We need the part that turns two magnets' spin into lift for an untethered flyer, 50 a year. Datum is the launch cup's floor on the vertical spin axis. The part stands there in a blind bore 0.85 mm across and 3.5 mm deep, in a cup 2 mm across, and leaves it upward. It carries two disc magnets, 1.0 mm across, 0.5 mm thick, edges rounded to 0.05 mm, 3.15 mg each. They share a horizontal axis 6.95 mm up, one on each side of the spin axis, with 0.1 mm between their inner faces, and attract each other with about 0.2 N.

It turns counterclockwise from above, lifts off in room air at 310 turns a second and sees 350. Unsteered, it must keep upright. Flat steel touching it mustn't pull a magnet out. With magnets, stay within 25 mg, 11 mm across and 10 mm high.

Balance and low mass favour one piece: a resin print, made upright so that the layers lie alike on all four blades. The blades are thin cambered plates, nominally 0.12 mm, with the high edge leading. A ring 9.4 mm across joins their tips and puts mass far out, which makes the spin axis the one with the largest inertia.

Below, a 0.6 mm stem leaves 0.25 mm of play in the bore and ends in a half ball, so it still rests on a round surface when it leans. The hub widens upward into a cleft barrel, 1.4 mm across and 1.3 mm long, with a 1.1 mm notch in each end.

The magnets clamp a 0.1 mm web between them, without glue. Each notch ends in a cone narrowing to 0.96 mm, which centres the disc by its rounded edge. The discs sit 0.1 mm inside the barrel's ends to weaken steel's pull. It weighs 21 mg with magnets.

The part in build123d (millimetres):

```python
"""Body."""

import math
from itertools import pairwise
from build123d import *

SPAN = 9.4
BLADES = 4
SECTOR = 360 / BLADES
ROOT_X, TIP_X = 0.2, 4.7
SECTIONS = 5
CAMBER = [  # height, y in the root section, y in the tip section
    (6.2, 0.25, 4.5),
    (5.6, 0.0, 0.4),
    (5.0, -0.1, -2.0),
    (4.4, -0.45, -3.3),
    (3.8, -1.15, -4.0),
    (3.2, -1.8, -4.15),
    (2.6, -2.3, -4.0),
]
NOSE_Z, TAIL_Z = 6.1, 2.7
BLADE_T = 0.12
RIDGE_PITCH = 0.1
RIDGE_BULGE = 0.045  # a ridge's height over its width
EDGE_BULGE = 0.03  # rounds the nose and the tail
NOSE = (1.8, 40)
TIP_LEAD = (4.45, -17)
TIP_TRAIL = (4.6, -52)
TAIL = (3.85, -53)
WAIST = (2.9, -39)
KNEE = (2.15, -29)
CORNER_R = 0.15
NOSE_CLEAR = 0.8  # the outline passes outside the rounded root edge
RING_Z = 4.3
RING_ROWS = [  # angle within a sector, radius of the bead's middle, radius of the lip's rim
    (0, 4.34, SPAN / 2),
    (12, 4.2, 4.47),
    (26, 4.09, 4.34),
    (38, 4.17, 4.42),
    (50, 4.33, 4.59),
    (62, 4.38, 4.64),
    (78, 4.35, 4.61),
    (SECTOR, 4.34, SPAN / 2),
]
RING_H = 0.6
BEAD_W = 0.3
KEEL = 0.2  # the inner flank runs in at 45 degrees to a narrow sole, which prints on supports
LIP_H, LIP_BULGE = 0.2, 0.04
STEM_D = 0.6
STEM_L = 4.6  # it ends in a polished half ball, the pivot that carries the flyer during spin-up
HUB_D, HUB_Z = 1.05, 5.9  # the hub widens from the stem up to here
NECK_D, NECK_Z = 1.2, 6.7  # and then rounds off into the head
MAGNET_D, MAGNET_T = 1.0, 0.5  # precision grade, within 0.01
MAGNET_RECESS = 0.1  # the outer pole lies this far inside the rim, which keeps steel off it
NOTCH_D = 1.1 * MAGNET_D  # ten per cent wider than the magnet
NOTCH_LEAD_IN = 0.03
SEAT_D, SEAT_ANGLE = 0.96, 30  # the notch ends in a cone, in which the pair's pull centres each disc by its rounded edge
WEB_T = 0.1  # between the discs
BRIDGE_W = 0.2  # the web's rim, where it crosses the cleft
HEAD_D = 1.4
HEAD_L = WEB_T + 2 * (MAGNET_T + MAGNET_RECESS)
HEAD_Z = 6.95
HEAD_ANGLE = -42
HEAD_EDGE_R = 0.1
CLEFT_W = 0.35
CLEFT_DEPTH = 0.1  # down to the top of the bridge
LOBE_R = 0.2  # the corners of the two lobes, at the ends of the cleft


def polar(radius, angle, z=0):
    return Vector(radius, 0, z).rotate(Axis.Z, angle)


HEAD = Plane(origin=(0, 0, HEAD_Z), x_dir=polar(1, HEAD_ANGLE + 90), z_dir=polar(1, HEAD_ANGLE))


def camber_point(share, z):
    """The upper face at height z, that share of the way from root to tip: a smooth curve through the rows of CAMBER."""
    heights = [row[0] for row in CAMBER]
    y = sum((root + (tip - root) * share) * math.prod((z - other) / (height - other) for other in heights if other != height) for height, root, tip in CAMBER)
    return Vector(y, z)


def blade_section(share):
    """A thin cambered section, with shallow level ridges on both sides."""
    levels = [NOSE_Z - k * RIDGE_PITCH for k in range(round((NOSE_Z - TAIL_Z) / RIDGE_PITCH) + 1)]
    upper = [camber_point(share, z) for z in levels]
    chords = [camber_point(share, z - RIDGE_PITCH) - camber_point(share, z + RIDGE_PITCH) for z in levels]
    lower = [point + chord.normalized().rotate(Axis.Z, 90) * BLADE_T for point, chord in zip(upper, chords)][::-1]
    with BuildSketch(Plane.YZ.offset(ROOT_X + (TIP_X - ROOT_X) * share)) as section:
        with BuildLine():
            for side, other in ((upper, lower), (lower, upper)):
                for a, b in pairwise(side):
                    SagittaArc(a, b, -RIDGE_BULGE * (b - a).length)
                SagittaArc(side[-1], other[0], -EDGE_BULGE)
        make_face()
    return section.sketch


def blade():
    """One blade: lofted from root to tip, then trimmed to its outline."""
    sections = [blade_section(k / (SECTIONS - 1)) for k in range(SECTIONS)]
    with BuildPart() as part:
        loft(sections)
        with BuildSketch() as outline:
            with BuildLine():
                Polyline(polar(*KNEE), (0, 0), (0, NOSE_CLEAR), polar(*NOSE), polar(*TIP_LEAD))
                RadiusArc(polar(*TIP_LEAD), polar(*TIP_TRAIL), TIP_LEAD[0])
                Line(polar(*TIP_TRAIL), polar(*TAIL))
                ThreePointArc(polar(*TAIL), polar(*WAIST), polar(*KNEE))
            make_face()
            fillet([corner for corner in outline.vertices() if corner.X > ROOT_X], CORNER_R)
        extrude(amount=HEAD_Z, mode=Mode.INTERSECT)
    return part.part


def ring_section(angle, middle, rim):
    """A round-topped, keeled bead whose outer flank flares into a lip."""
    inner, outer, shoulder = middle - BEAD_W / 2, middle + BEAD_W / 2, RING_H - BEAD_W / 2
    with BuildSketch(Plane(origin=(0, 0, RING_Z), x_dir=polar(1, angle), z_dir=polar(1, angle - 90))) as section:
        with BuildLine():
            crown = ThreePointArc((outer, shoulder), (middle, RING_H), (inner, shoulder))
            wall = Line(crown @ 1, (inner, KEEL))
            keel = Line(wall @ 1, (inner + KEEL, 0))
            sole = Line(keel @ 1, (rim - LIP_BULGE, 0))
            lip = ThreePointArc(sole @ 1, (rim, LIP_H / 2), (rim - LIP_BULGE, LIP_H))
            TangentArc(crown @ 0, lip @ 1, tangent=-(crown % 0))
        make_face()
    return section.sketch


def ring_sector():
    """The ring from one corner to the next."""
    sections = [ring_section(*row) for row in RING_ROWS]
    with BuildPart() as part:
        loft(sections)
    return part.part


def notch():
    """The room for one magnet, along z from the middle of the web: conical seat, bore and lead-in."""
    floor, mouth = WEB_T / 2, HEAD_L / 2
    seat_h = (NOTCH_D - SEAT_D) / 2 / math.tan(math.radians(SEAT_ANGLE))
    with BuildPart() as part:
        with BuildSketch(Plane.XZ):
            with BuildLine():
                Polyline((0, floor), (SEAT_D / 2, floor), (NOTCH_D / 2, floor + seat_h), (NOTCH_D / 2, mouth - NOTCH_LEAD_IN), (NOTCH_D / 2 + NOTCH_LEAD_IN, mouth), (0, mouth), close=True)
            make_face()
        revolve(axis=Axis.Z)
    return part.part


one_blade, one_sector, one_notch = blade(), ring_sector(), notch()
with BuildPart() as body:
    # Head
    with BuildSketch(HEAD):
        Circle(HEAD_D / 2)
    extrude(amount=HEAD_L / 2, both=True)
    fillet(body.edges().filter_by(GeomType.CIRCLE), HEAD_EDGE_R)

    # Pivot, stem, hub and neck
    with BuildSketch(Plane.XZ):
        with BuildLine():
            pivot = TangentArc((0, 0), (STEM_D / 2, STEM_D / 2), tangent=(1, 0))
            stem = Line(pivot @ 1, (STEM_D / 2, STEM_L))
            hub = Line(stem @ 1, (HUB_D / 2, HUB_Z))
            neck = TangentArc(hub @ 1, (NECK_D / 2, NECK_Z), tangent=hub % 1)
            Polyline(neck @ 1, (0, NECK_Z), pivot @ 0)
        make_face()
    revolve(axis=Axis.Z)

    # Magnet notches on both sides of the web, open to the cleft
    with Locations(HEAD, HEAD.reverse()):
        add(one_notch, mode=Mode.SUBTRACT)
    with BuildSketch(Plane.XY.offset(HEAD_Z).rotated((0, 0, HEAD_ANGLE))):
        Rectangle(2 * HEAD_L, CLEFT_W + 2 * LOBE_R)
        with GridLocations(0, CLEFT_W + HEAD_D, 1, 2):
            RectangleRounded(HEAD_L, HEAD_D, LOBE_R, mode=Mode.SUBTRACT)
        Rectangle(BRIDGE_W, CLEFT_W, mode=Mode.SUBTRACT)
    extrude(amount=HEAD_D, mode=Mode.SUBTRACT)
    with BuildSketch(HEAD):
        with Locations((0, HEAD_D / 2)):
            Rectangle(CLEFT_W, 2 * CLEFT_DEPTH)
    extrude(amount=HEAD_L, both=True, mode=Mode.SUBTRACT)

    # Blades and ring
    with PolarLocations(0, BLADES):
        add(one_sector)
    with PolarLocations(0, BLADES):
        add(one_blade)

result = body.part
```
